Subject: tray for a bench rocker, 3,000 a year

It holds up to 5 kg and tips 13 degrees to left and right. Heights are from the pivot axis, which lies 117 mm above the bench.

It sits on a 4 mm steel carrier, 176 mm wide and 116 mm deep, top face at 24 mm. The carrier has an 8 mm hole in the middle and four slots, 10.4 x 9.4 mm, at (±47, ±42) mm, pointing to the middle. The tray must come off without tools.

Inside lies a loose mat, 255 mm square and 10 mm high. Two 3.5 mm elastic cords stretch round tray and mat from front to back and mustn't wander.

Spilt liquid must not reach the machine below. People lean on the rim with 60 N. The swinging tray must stay within 320 mm of width and 210 mm above the bench. Expect 70% ethanol and 4 to 60 °C.

No hole goes through the floor, so a spill has no way down. The thumb screws go into inserts in four blind bosses underneath, with 1.8 mm of floor left above each hole.

I mould it in polypropylene, which stands ethanol. It grows more than the steel carrier: over 63 mm and 40 K about 0.35 mm at each boss. The 9 mm bosses have 0.6 mm of room each way along the slots. They end 2.5 mm below the carrier, so a soft ring under each screw head holds the tray and lets it slide.

The inside is 257 mm square, 1 mm clear of the mat all round. The rim, 276 mm square, turns outward and down, which stiffens the edge. A hand 80 mm beyond the carrier, if the rim spreads it, puts 60 x 80 / 386 mm³ = 12 MPa on the 3 mm floor.

Five pegs a side, 50 mm apart, keep each cord in its bay. The sprue's stub sits in the carrier's hole.

The part in FreeCAD (millimetres):

```python
"""Tray."""

import math

import FreeCAD as App
import Part
from FreeCAD import Vector

WALL = 2.5
SPRUE_D = 5
TRAY, TRAY_BODY, TRAY_SKIRT, TRAY_UNDER, TRAY_FLOOR, TRAY_TOP, TRAY_LIP = 276, 262, 22, 24, 27, 42.5, 5
PEG_D, PEG_L, PEG_PITCH, PEG_ROW = 4, 5, 50, 128.5
CARRIER_T = 4
CARRIER_UNDER = TRAY_UNDER - CARRIER_T
TRAY_SCREWS = [(x, y) for x in (-47, 47) for y in (-42, 42)]
TRAY_BOSS = 9
INSERT_D = 5
INSERT_L = 6
RING_GAP = 2.5
BOSS_TIP = CARRIER_UNDER - RING_GAP


def rounded_rectangle(length, width, radius, z):
    """A centred rectangular wire with round corners at height z."""
    x, y = length / 2 - radius, width / 2 - radius
    arcs = [
        Part.makeCircle(radius, Vector(cx, cy, z), Vector(0, 0, 1), start, start + 90)
        for cx, cy, start in ((x, y, 0), (-x, y, 90), (-x, -y, 180), (x, -y, 270))
    ]
    edges = []
    for arc, following in zip(arcs, arcs[1:] + arcs[:1]):
        edges += [arc, Part.makeLine(arc.Vertexes[-1].Point, following.Vertexes[0].Point)]
    return Part.Wire(edges)


def taper(size, z0, z1, draft, radius):
    """A block with round corners that has that size at z0 and narrows toward z1."""
    less = 2 * abs(z1 - z0) * math.tan(math.radians(draft))
    wires = [rounded_rectangle(size[0] - d, size[1] - d, radius, z) for z, d in ((z0, 0), (z1, less))]
    return Part.makeLoft(wires, True, True)


def post(at, d, tip, root, draft=0.6):
    """A round boss that is d across at its tip and widens toward its root."""
    height = root - tip
    return Part.makeCone(d / 2, d / 2 + height * math.tan(math.radians(draft)), height, Vector(*at, tip))


lip = TRAY_TOP - TRAY_LIP
tray = taper((TRAY, TRAY), lip, TRAY_TOP, 1, 2)
tray = tray.makeFillet(1, [e for e in tray.Edges if e.CenterOfMass.z > TRAY_TOP - 0.1])
tray = tray.cut(taper((TRAY - 4, TRAY - 4), lip, TRAY_TOP - WALL, 2, 1))
tray = tray.fuse(taper((TRAY_BODY, TRAY_BODY), TRAY_SKIRT, TRAY_TOP - WALL, -1.5, 3)).removeSplitter()
inside = (TRAY_BODY - 2 * WALL,) * 2
tray = tray.cut([taper(inside, TRAY_FLOOR, TRAY_TOP, -1.5, 2), taper(inside, TRAY_SKIRT, TRAY_UNDER, 2, 1)])
tray = tray.removeSplitter()
tray = tray.makeFillet(1, [e for e in tray.Edges if abs(e.CenterOfMass.z - TRAY_FLOOR) < 0.1])

peg = post((0, 0), PEG_D, TRAY_SKIRT - PEG_L, TRAY_UNDER, 1)
peg = peg.makeFillet(0.6, [e for e in peg.Edges if e.CenterOfMass.z < TRAY_SKIRT - PEG_L + 0.1])
posts = [
    peg.translated(Vector(PEG_ROW, i * PEG_PITCH, 0)).rotated(Vector(0, 0, 0), Vector(0, 0, 1), angle)
    for angle in (0, 90, 180, 270)
    for i in range(-2, 3)
]
posts.append(post((0, 0), SPRUE_D, TRAY_SKIRT - PEG_L, TRAY_UNDER, 1.5))
posts += [post(at, TRAY_BOSS, BOSS_TIP, TRAY_UNDER) for at in TRAY_SCREWS]
tray = tray.multiFuse(posts).removeSplitter()

# blind, so that the floor holds a spill
tray = tray.cut([Part.makeCylinder(INSERT_D / 2, INSERT_L + 1.7, Vector(*at, BOSS_TIP)) for at in TRAY_SCREWS])

result = tray
Part.show(result)
```
